A pulsation damper's base carries cleaning acids at 30 L/min between two opposed PFA bosses (M24x1.5, bore 16 mm, noses ending 67 mm from centre, then welded) and opens upward into a bellows. Up from its underside, which a plate centres in an 80 mm socket 4.5 mm deep, the bosses' axis lies at 23 mm, a stop tube with a foot flaring from 72.1 to 72.9 mm snaps in at 36 mm, and the bellows' rim, 163.3 mm wide, 5 thick, is pressed down at 41 mm with 15 kN by a barrel 163 mm outside, 117 inside, on O-rings 118x3 and 140x3. Leaks fall through the rim at 66 mm radius and must bridge two M8 electrodes at the rear, 20 mm apart and 30 mm up, which reach in 17 mm from 14 mm heads seated 82 mm behind the centre, each sealed by an O-ring 6x2 on a 6 mm neck; the liquid, at 5 to 180 °C and, cold, up to 7 bar, may meet no metal, 400 a year.

No metal may touch the liquid and the bosses are welded in, so the base is a modified, weldable PTFE, turned from billet and then milled for ports and electrodes.

The 16 mm bore runs straight through: 500 cm³/s over 201 mm² is 2.5 m/s. A well 56 mm wide opens above it, and its floor falls 4 mm toward the bore so that the bellows drains.

PTFE creeps under load, so it needs a broad face here. The grooves leave about 5300 mm² of plain face under the barrel, and 15 kN on that is 2.8 MPa. A recess 163.6 mm wide and 7 mm deep takes the 5 mm rim and 2 mm of the barrel, so one bore centres both. An undercut from 72 to 72.8 mm grips the stop's foot.

Between the two seal grooves a gutter 2 mm deep leads leaks round to a sump at the rear. The sump's floor is 1 mm below the electrodes' axes, so a shallow pool joins them. The PTFE itself insulates them.

The part in CadQuery (millimetres):

```python
"""Base."""

from math import radians, tan
import cadquery as cq

EDGE = 0.5
BARREL_D = 163
PLAY = 0.3
RIM_SEAL = (118, 3)
BARREL_SEAL = (140, 3)
GROOVE = {3: (4, 2.3), 2: (2.7, 1.5)}
BASE_D, BASE_H, TUBE_Z = 168, 48, 23
TUBE_BORE = 16
BOSS_L = 30.5
SPOT_AT = 83
SPOT_D = 34
PLUG_D = 24
PLUG_PITCH = 1.5
PLUG_THREAD = 13.5
PLUG_DEPTH = 16
FOOT_D = 80
FOOT_H = 4
RECESS, FLOOR_FALL, FUNNEL_TIP, FUNNEL_FALL = 7, 1, 14, 4
DRAIN_D = 3
DRAIN_R = 66
GUTTER_DEPTH = 2
SUMP_ARC = 20
SUMP_DEPTH = 12
PROBE_X, PROBE_Y, PROBE_Z, PROBE_SPOT, PROBE_GLAND = 10, 82, 30, 15, (9, 5)
PROBE_D = 8
PROBE_THREAD = 19
PROBE_CORE = 6.8
PROBE_DEPTH = 22
PROBE_HEAD_L = 9
LEAD_L, LEAD_ANGLE, LEAD_R = 2, 20, 0.5  # ISO 3601-2 lead-in at each gland's mouth
BELLOWS_BORE = 88
STOP_D = 72
STOP_BORE = 56
STOP_FOOT = 72.8
STOP_SEAT = 5
FLOOR = BASE_H - RECESS
RECESS_D = BARREL_D + 2 * PLAY
FUNNEL = [(BELLOWS_BORE, FLOOR), (STOP_D, FLOOR - FLOOR_FALL), (STOP_FOOT, FLOOR - STOP_SEAT), (STOP_BORE, FLOOR - STOP_SEAT),
          (STOP_BORE, TUBE_Z + FUNNEL_FALL), (FUNNEL_TIP, TUBE_Z)]
LEAD_D = PROBE_GLAND[0] + 2 * LEAD_L * tan(radians(LEAD_ANGLE))


def turned(profile):
    """Revolves a section of (diameter, z) points about z."""
    return (
        cq.Workplane("XZ")
        .polyline([(d / 2, z) for d, z in profile])
        .close()
        .revolve(360, (0, 0, 0), (0, 1, 0))
    )


def groove_sizes(seal):
    """Inside diameter, outside diameter and depth of an O-ring's face groove."""
    width, depth = GROOVE[seal[1]]
    return sum(seal) - width, sum(seal) + width, depth


def seal_groove(seal, z):
    inner, outer, depth = groove_sizes(seal)
    return turned([(inner, z), (outer, z), (outer, z - depth), (inner, z - depth)])


def gutter(z):
    return (
        cq.Workplane(origin=(0, 0, z))
        .circle(DRAIN_R + DRAIN_D / 2)
        .circle(DRAIN_R - DRAIN_D / 2)
        .extrude(GUTTER_DEPTH)
    )


def sump(z):
    """A slot along the gutter's arc, centred on +y."""
    arc = cq.Edge.makeCircle(
        DRAIN_R, cq.Vector(0, 0, z), cq.Vector(0, 0, 1), 90 - SUMP_ARC / 2, 90 + SUMP_ARC / 2
    )
    slot = cq.Wire.assembleEdges([arc]).offset2D(DRAIN_D / 2)[0]
    return cq.Workplane(obj=slot).toPending().extrude(-SUMP_DEPTH)


foot = cq.Workplane().circle((FOOT_D - PLAY) / 2).extrude(-FOOT_H).edges("<Z").chamfer(EDGE)

base = (
    cq.Workplane()
    .circle(BASE_D / 2)
    .extrude(BASE_H)
    .edges("%CIRCLE")
    .chamfer(EDGE)
    .union(foot)
    .cut(cq.Workplane(origin=(0, 0, FLOOR)).circle(RECESS_D / 2).extrude(RECESS))  # centres rim and barrel
    .cut(turned([(0, FLOOR), *FUNNEL, (0, TUBE_Z)]))  # drains to the bore
    .cut(seal_groove(RIM_SEAL, FLOOR))
    .cut(seal_groove(BARREL_SEAL, FLOOR))
    .cut(gutter(FLOOR - GUTTER_DEPTH))  # between the two seals; leads a leak round to the sump
    .cut(sump(FLOOR))
)

plug = turned([
    (0, BOSS_L), (SPOT_D, BOSS_L), (SPOT_D, 0),  # land for the weld
    (PLUG_D, 0), (PLUG_D, -PLUG_THREAD),  # M24 x 1.5
    (PLUG_D - PLUG_PITCH, -PLUG_THREAD), (PLUG_D - PLUG_PITCH, -PLUG_DEPTH), (0, -PLUG_DEPTH),
])
for s in (-1, 1):
    base = base.cut(plug.rotate((0, 0, 0), (0, 1, 0), s * 90).translate((s * SPOT_AT, 0, TUBE_Z)))

tube = cq.Plane(origin=(-BASE_D / 2, 0, TUBE_Z), xDir=(0, 0, 1), normal=(1, 0, 0))
base = base.cut(cq.Workplane(tube).circle(TUBE_BORE / 2).extrude(BASE_D))

probe = turned([
    (0, PROBE_HEAD_L), (PROBE_SPOT, PROBE_HEAD_L), (PROBE_SPOT, 0),
    (LEAD_D, 0), (PROBE_GLAND[0], -LEAD_L),  # opens wider than the free ring
    (PROBE_GLAND[0], -PROBE_GLAND[1]),  # squeezes the electrode's O-ring by a quarter
    (PROBE_D, -PROBE_GLAND[1]), (PROBE_D, -PROBE_THREAD),  # M8
    (PROBE_CORE, -PROBE_THREAD), (PROBE_CORE, -PROBE_DEPTH), (0, -PROBE_DEPTH),
])
for x in (-PROBE_X, PROBE_X):
    base = base.cut(probe.rotate((0, 0, 0), (1, 0, 0), -90).translate((x, PROBE_Y, PROBE_Z)))

# both ends of each lead-in
base = (
    base.edges("%CIRCLE")
    .filter(lambda e: e.Center().y > PROBE_Y - LEAD_L - 0.1 and e.radius() < PROBE_SPOT / 2 - 0.1)
    .fillet(LEAD_R)
)

result = base
```
